The stationary half of a dry scroll vacuum pump: it forms the gas pockets, closes the pump and sheds its heat. Datum: joint face z = 0, shaft axis x = y = 0; mm.
- Partner wall: 2.94 thick, 22 high, 10 pitch, fifteen quarter circles of radius 5 to 40, orbiting at radius 2. Flank gap 0.06.
- Tip seal 1.5 thick on 1.5 foam squeezed by 0.4; tip gap 0.15 before coating.
- Frame 125 x 146: M5 at (±54, ±64), 4 mm dowels at (0, ±71.5).
- At z = 51: fan, M4 at (±35.75, 55.75 and -15.75); cowl, M4 at (±54, ±48).
- Exhaust valve: M14 x 1.5 at (0, -52), shoulder z = 51, seat z = 35.5. Relief valve 1.3 turns out: same thread, shoulder z = 48, seat z = 31.
- Ballast: 1/8 NPT from above, z = 35.5; below it an M6 jet, 6 long, its top at y = 55.
- Gallery plug: M8 x 1 taper, from below at x = -2, z = 30.
- Fan's wiring: earth screw M4 at (-45, 33), z = 28; 12 mm notch for the cable at (-20, -75.8).
- Vacuum inside, up to 90 W of heat.
- 5,000 a year.

The part must be gas-tight, conduct heat and hold a spiral to hundredths. Forged 6061-T6 is dense, and at 5,000 a year the die pays by bringing fins and posts with it. The fins stand 13 mm above the body at 11.9 mm pitch, with 3 degrees of draft.

The channel is milled 7.085 wide. A hard coat of 0.025 grows half its thickness on each face and brings it to 7.06, which leaves (7.06 - 2.94 - 4) / 2 = 0.06 at each flank. A 6 mm cutter fits, and between the fins 6 mm of floor remains under the 22 mm depth. The seal groove is 1.5 + 1.5 - 0.4 - 0.15 = 2.45 deep.

The upper dowel hole is round. The lower is a slot, 4.6 long, so the dowels' pitch need not match exactly. Both are milled 4.02 wide, and the hard coat would close them to 3.995, too tight for a 4 mm dowel. They are therefore plugged before coating, as are the threads, because the earth screw needs bare metal. This keeps the dowels' 0.02 of play, and costs some handwork on every part. A 7 mm gallery drilled from below joins the central port to the exhaust valve, and the relief valve opens into it, so both share one outlet.

CAD program (CadQuery, mm):

```python
"""Fixed scroll."""

import math
import cadquery as cq

SHAFT_H = 94
ABOVE = "ZX"  # places on it are (Z, X), levels are Y
ORIGIN = [(0, 0)]
PITCH, CLEARANCE = {3: 0.5, 4: 0.7, 5: 0.8, 6: 1, 8: 1.25}, {3: 3.4, 4: 4.5, 5: 5.5}
NPT_8 = 10.24
NPT_8_CORE = 8.6


def corners(x, y):
    return [(x, y), (-x, y), (-x, -y), (x, -y)]


def polar(radius, angle):
    return radius * math.cos(math.radians(angle)), radius * math.sin(math.radians(angle))


def slope(angle):
    return math.tan(math.radians(angle))


THROW, SPIRAL_PITCH, FIRST_R, QUARTERS, WRAP_H = 2, 10, 5, 15, 22
FLANK_GAP, TIP_GAP = 0.085, 0.15  # as milled: the hard coats take 0.025 of each; a shim on the crankshaft sets the tip gap
WRAP, WRAP_T = (0, QUARTERS), SPIRAL_PITCH / 2 - THROW - FLANK_GAP
CHANNEL_W = SPIRAL_PITCH - WRAP_T
ORBIT_TURN, FIXED_TURN = 180, 0  # the two walls are one spiral, half a turn apart
FIXED_GROOVE = (0, QUARTERS + 2)
SEAL_W = 1.6
SEAL_T = 1.5
FOAM_T = 1.5
FOAM_SQUEEZE = 0.4
GROOVE_DEEP = SEAL_T + FOAM_T - FOAM_SQUEEZE - TIP_GAP
LEAD_OUT, MOUTH_D, PORT_D = 36, 14, 6
FRAME_W = 125
FRAME_H = 146
FRAME_R = 9
STOCK = 1
BOLTS = corners(54, 64)
DOWELS = [(0, 71.5), (0, -71.5)]
DOWEL_D = 4
DOWEL_Z = (-7, 5.5)
DOWEL_FREE = DOWEL_D + 0.02  # final size: plugged before the hard coat, as are all threads
DOWEL_SLOT = 4.6  # the fixed scroll's lower hole is long, so that the pitch of the pins is free
BUMP_W = 18
BUMP_Y = 76
LAND_Y = -69.8
HEAD_EARTH_AT = (-45, 33)
CABLE_NOTCH = 12
CABLE_NOTCH_AT = -20, LAND_Y - CABLE_NOTCH / 2
LID_T, BOLT_SEAT_Z, BODY, BODY_Z, FIN_Z, POST_Z, FORGE_DRAFT = 10, 9, (102, 124, 14), 28, 41, 51, 3
SPINE_W, SPINE_Y, GALLERY_AT, GALLERY_D, GALLERY_THREAD = 22, 69, (30, -2), 7, 8
BALLAST_Z = 35.5
BALLAST_D, BLEED_D = 5, 2.8
JET_THREAD = 6
JET_L = 6
JET_Y = 55
BOLT_SPOT, SPINE_SPOT, PLUG_DEEP, RUN_OUT, CROSSING = 11, 16, 10, 3, 2
BLEED_AT = 0, FIRST_R + 6.5 * SPIRAL_PITCH / 4  # on the channel's second turn
EXHAUST_AT = (0, 42 - SHAFT_H)
SEAT_D = 5.5
SEAT_Z = 35.5
SEAT_DEEP = 5.5
LUG_H = 4.5
GUIDE_L = LUG_H + 1  # plain bore for the valve head's lugs
BYPASS_Z = 31
BYPASS_BOSS = 23
CAP_SPOT = 16
CAP_SEAT_Z = POST_Z - 3
VALVE_THREAD = 14
VALVE_BORE = 12.5
FAN_PITCH = 71.5
FAN_Y = 20
FAN_SCREWS = [(x, y + FAN_Y) for x, y in corners(FAN_PITCH / 2, FAN_PITCH / 2)]
FRONT_SCREWS = corners(54, 48)
M4_TAP = (4, 12)


def rounds(places, d, start, end, on="XY"):
    """Cylinders between two levels of a plane."""
    return cq.Workplane(on).workplane(offset=start).pushPoints(places).circle(d / 2).extrude(end - start)


def tapped(places, tap, mouth, way, on="XY"):
    """Blind tapped holes from the level mouth, drilled two pitches deeper than their thread."""
    d, depth = tap
    thread = rounds(places, d, mouth, mouth + way * depth, on)
    return thread.union(rounds(places, d - PITCH[d], mouth, mouth + way * (depth + 2 * PITCH[d]), on))


def rounded_rect(width, height, radius):
    return cq.Sketch().rect(width, height).vertices().fillet(radius).reset()


def spiral_arcs(span, turn):
    """The involute of a square, as tangent quarter circles: centre, radius, start angle, sweep."""
    step, (first, last) = SPIRAL_PITCH / 4, span
    return [(polar(step / math.sqrt(2), turn + 135 + 90 * k), FIRST_R + step * k, turn + 90 * k, 90 * min(1, last - k))
            for k in range(first, math.ceil(last))]


def on_channel(quarters, outward=0):
    """The middle of the fixed scroll's channel, or a point beside it, so many quarter turns from its start."""
    (x, y), radius, start, _ = spiral_arcs((0, QUARTERS + 1), ORBIT_TURN)[int(quarters)]
    dx, dy = polar(radius + outward, start + 90 * (quarters % 1))
    return x + dx, y + dy


def spiral_band(span, turn, width, height):
    """A band of even width with round ends along the spiral."""

    def point(arc, outward, part):
        (x, y), radius, start, sweep_by = arc
        dx, dy = polar(radius + outward, start + part * sweep_by)
        return x + dx, y + dy

    arcs, half = spiral_arcs(span, turn), width / 2
    band = cq.Workplane("XY").moveTo(*point(arcs[0], half, 0))
    for arc in arcs:
        band = band.threePointArc(point(arc, half, 0.5), point(arc, half, 1))
    band = band.tangentArcPoint(point(arcs[-1], -half, 1), relative=False)
    for arc in reversed(arcs):
        band = band.threePointArc(point(arc, -half, 0.5), point(arc, -half, 0))
    band = band.tangentArcPoint(point(arcs[0], half, 0), relative=False)
    return band.close().extrude(height)


PORT_AT, BYPASS_AT, CHANNEL_END = on_channel(0), on_channel(5.2), on_channel(QUARTERS)
MOUTH_AT = CHANNEL_END[0] - LEAD_OUT, CHANNEL_END[1]
VALVES = (EXHAUST_AT, SEAT_Z), (BYPASS_AT, BYPASS_Z)


def bumps(start, end, run_out):
    """The two pads that carry the dowels; they start at the parting and run out at the other end."""
    way = math.copysign(1, end - start)
    sections = []
    for z, grow in ((start, 0), (end, -0.6), (end + way * run_out, -4.5)):
        x, y = BUMP_W / 2 + grow / 4, BUMP_Y + grow
        foot = x + 1.8 * (y - 68)
        sections.append(cq.Wire.makePolygon(
            [cq.Vector(-foot, 68, z), cq.Vector(foot, 68, z), cq.Vector(x, y, z), cq.Vector(-x, y, z)], close=True))
    return cq.Workplane(obj=cq.Solid.makeLoft(sections, True)).mirror("XZ", union=True)


def fixed_scroll_forging():
    grow = 2 * STOCK * slope(FORGE_DRAFT)
    lid = (
        cq.Workplane("XY", origin=(0, 0, -STOCK))
        .placeSketch(rounded_rect(FRAME_W + grow, FRAME_H + grow, FRAME_R))
        .extrude(LID_T + STOCK, taper=FORGE_DRAFT)
    )
    on_lid = cq.Workplane("XY", origin=(0, 0, LID_T))
    body = on_lid.placeSketch(rounded_rect(*BODY)).extrude(BODY_Z - LID_T, taper=FORGE_DRAFT)
    # Cooling fins, in step with the fan's posts
    fins = (
        on_lid.pushPoints([(0, FAN_SCREWS[0][1] - k * FAN_PITCH / 6) for k in range(10)])
        .slot2D(76, 6.5)
        .extrude(FIN_Z - LID_T, taper=FORGE_DRAFT)
    )
    fin_roots = cq.selectors.BoxSelector((-39, -60, BODY_Z - 0.1), (39, 60, BODY_Z + 0.1), boundingbox=True)
    scroll = lid.union(bumps(-STOCK, LID_T - 3, 2.5)).union(body).union(fins).edges(fin_roots).fillet(2)
    # Spine for the galleries, posts for fan and cowl
    posts = (
        rounded_rect(SPINE_W + 4, 2 * SPINE_Y + 5, 5)
        .push(FAN_SCREWS + FRONT_SCREWS)
        .circle(7)
        .reset()
        .push([BYPASS_AT])
        .circle(BYPASS_BOSS / 2)
        .reset()
        .clean()
    )
    return scroll.union(on_lid.placeSketch(posts).extrude(POST_Z + STOCK - LID_T, taper=FORGE_DRAFT))


# the channel's mouth lies beyond the orbiting plate
mouth = (
    cq.Workplane("XY")
    .moveTo(CHANNEL_END[0] - LEAD_OUT / 2, CHANNEL_END[1])
    .rect(LEAD_OUT, CHANNEL_W)
    .extrude(WRAP_H)
    .moveTo(*MOUTH_AT)
    .circle(MOUTH_D / 2)
    .extrude(WRAP_H)
)

scroll = (
    fixed_scroll_forging()
    .intersect(rounds(ORIGIN, 220, 0, POST_Z))
    .cut(spiral_band(WRAP, ORBIT_TURN, CHANNEL_W, WRAP_H))
    .cut(mouth)
    .cut(spiral_band(FIXED_GROOVE, FIXED_TURN, SEAL_W, GROOVE_DEEP))
    .cut(rounds(BOLTS, CLEARANCE[5], 0, LID_T))
    .cut(rounds(BOLTS, BOLT_SPOT, BOLT_SEAT_Z, LID_T))
    .cut(rounds(DOWELS[:1], DOWEL_FREE, *DOWEL_Z))
    .cut(cq.Workplane("XY").pushPoints(DOWELS[1:]).slot2D(DOWEL_SLOT, DOWEL_FREE, 90).extrude(DOWEL_Z[1]))
    .cut(tapped(FAN_SCREWS + FRONT_SCREWS, M4_TAP, POST_Z, -1))
    .cut(tapped([HEAD_EARTH_AT], M4_TAP, BODY_Z, -1))
    .cut(rounds([CABLE_NOTCH_AT], CABLE_NOTCH, 0, LID_T))
)

# Exhaust: port and gallery; seats and chambers of the exhaust valve and of the relief valve, which opens into the gallery
scroll = (
    scroll.cut(rounds([PORT_AT], PORT_D, WRAP_H, GALLERY_AT[0]))
    .cut(rounds([GALLERY_AT], SPINE_SPOT, -SPINE_Y, -FRAME_H / 2, ABOVE))
    .cut(rounds([GALLERY_AT], GALLERY_D, -SPINE_Y, CROSSING, ABOVE))
    .cut(rounds([GALLERY_AT], GALLERY_THREAD, -SPINE_Y, PLUG_DEEP - SPINE_Y, ABOVE))
    .cut(rounds([BYPASS_AT], BLEED_D, WRAP_H, BYPASS_Z))
    .cut(rounds([BYPASS_AT], CAP_SPOT, CAP_SEAT_Z, POST_Z))
)
for place, seat in VALVES:
    scroll = (
        scroll.cut(rounds([place], SEAT_D, seat - SEAT_DEEP, seat))
        .cut(rounds([place], VALVE_BORE, seat, POST_Z))
        .cut(rounds([place], VALVE_THREAD, seat + GUIDE_L, POST_Z))
    )

# Gas ballast: 1/8 NPT, the jet's thread, and a bleed into a closed pocket
scroll = (
    scroll.cut(rounds([(BALLAST_Z, 0)], SPINE_SPOT, SPINE_Y, FRAME_H / 2, ABOVE))
    .cut(rounds([(BALLAST_Z, 0)], NPT_8, SPINE_Y, SPINE_Y - PLUG_DEEP, ABOVE))
    .cut(rounds([(BALLAST_Z, 0)], NPT_8_CORE, SPINE_Y, SPINE_Y - PLUG_DEEP - RUN_OUT, ABOVE))
    .cut(rounds([(BALLAST_Z, 0)], BALLAST_D, SPINE_Y, BLEED_AT[1] - CROSSING, ABOVE))
    .cut(rounds([(BALLAST_Z, 0)], JET_THREAD, SPINE_Y, JET_Y - JET_L - 1.5, ABOVE))
    .cut(rounds([BLEED_AT], BLEED_D, WRAP_H, BALLAST_Z))
)

result = scroll
```
